The robot's battery is changed from behind, and this is the door for it. Heights are from the floor, widths from the robot's centreline.

The pack is 180 mm wide and 256 mm tall with its handle. It comes out level with its bottom at 285 mm, held by a hand on each side. A light strip ends at 276 mm below the door, and the lid begins at 637 mm above. The covers to left and right have the same surface as the door: crowned by 12 mm across the robot's back, and leaning forward about 40 mm from bottom to top. Keep seams to 2 mm.

The door also frames a lit panel that sits flush in it. Seen from behind, the panel is 238.8 x 123.8 mm with R25 corners, centred at 455 mm. 150 a year, in shops.

The door carries on the surface of the covers beside it, so I vacuum-form it in ABS on one ring-shaped tool with them and trim it out. The surfaces then match, and there's no second tool to buy. The tool is about 570 x 500 mm and 360 mm high, and the sheet stretches over it to some three times its area, so it starts 10 mm thick to leave a wall of about 3 mm.

The lit panel sets the width more than the battery does. A door 278 mm wide leaves a 19 mm border on each side of the panel's window. With the seams, the opening is 282 mm, which gives each hand about 50 mm beside the 180 mm pack.

The door runs from 276.5 to 635 mm, the full height between light strip and lid. The pack's top passes at 541 mm, well below the upper edge. The router cuts the window to 240 x 125 mm with R25 corners, which leaves 0.6 mm round the panel.

The model, in FreeCAD:

```python
"""Door."""

import math

import FreeCAD as App
import Part
from FreeCAD import Vector

WALL = 3
SEAM = 2
CROWN = 12  # each face bulges so far between its corners
BODY_ROWS = [(255, 303, -273, 253, 45, 105), (620, 260, -232, 222, 48, 92), (960, 198, -176, 179, 55, 80)]
WAIST_Z = 266
LINE_H = 10
BODY_BOTTOM, LID_SEAM = WAIST_Z + LINE_H + 0.5, 636
DOOR_HALF = 140
PANEL_Z, PANEL_W, PANEL_H, PANEL_R = 455, 240, 125, 25


def crown_radius(half_chord):
    return (half_chord**2 + CROWN**2) / (2 * CROWN)


def round_corner(end_center, end_r, side_center, side_r, r, way):
    """Start, middle and end of the arc that rounds the corner on the +y side."""
    a, b = end_r - r, side_r - r
    line = side_center - end_center
    d = line.Length
    u = line / d
    along = (a**2 - b**2 + d**2) / (2 * d)
    across = way * math.sqrt(a**2 - along**2)
    center = end_center + u * along + Vector(-u.y, u.x, 0) * across
    to_end = (center - end_center) / a
    to_side = (center - side_center) / b
    middle = to_end + to_side
    return center + to_end * r, center + middle * (r / middle.Length), center + to_side * r


def plan(row, inset=0):
    """The base's outline at one height: four crowned faces with round corners."""
    z, front, rear, half, front_r, rear_r = row
    front, rear, half = front - inset, rear + inset, half - inset
    mid = (front + rear) / 2
    end_r = crown_radius(half - CROWN)
    side_r = crown_radius((front - rear) / 2 - CROWN)
    side_center = Vector(mid, half - side_r, z)
    f1, f2, f3 = round_corner(Vector(front - end_r, 0, z), end_r, side_center, side_r, front_r - inset, 1)
    r1, r2, r3 = round_corner(Vector(rear + end_r, 0, z), end_r, side_center, side_r, rear_r - inset, -1)

    def flip(p):
        return Vector(p.x, -p.y, p.z)

    arcs = [
        (flip(f1), Vector(front, 0, z), f1),
        (f1, f2, f3),
        (f3, Vector(mid, half, z), r3),
        (r3, r2, r1),
        (r1, Vector(rear, 0, z), flip(r1)),
        (flip(r1), flip(r2), flip(r3)),
        (flip(r3), Vector(mid, -half, z), flip(f3)),
        (flip(f3), flip(f2), flip(f1)),
    ]
    return Part.Wire([Part.Arc(*points).toShape() for points in arcs])


def base_body(inset=0):
    return Part.makeLoft([plan(row, inset) for row in BODY_ROWS], True)


def slab(xs, ys, zs):
    return Part.makeBox(xs[1] - xs[0], ys[1] - ys[0], zs[1] - zs[0], Vector(xs[0], ys[0], zs[0]))


def through_panel():
    block = slab((-400, 0), (-PANEL_W / 2, PANEL_W / 2), (PANEL_Z - PANEL_H / 2, PANEL_Z + PANEL_H / 2))
    return block.makeFillet(PANEL_R, [e for e in block.Edges if e.BoundBox.XLength > 1])


door = base_body().common(
    slab((-400, 0), (SEAM / 2 - DOOR_HALF, DOOR_HALF - SEAM / 2), (BODY_BOTTOM, LID_SEAM - SEAM / 2))
)
door = door.cut(base_body(WALL))
door = door.cut(through_panel())

result = door
Part.show(result)
```
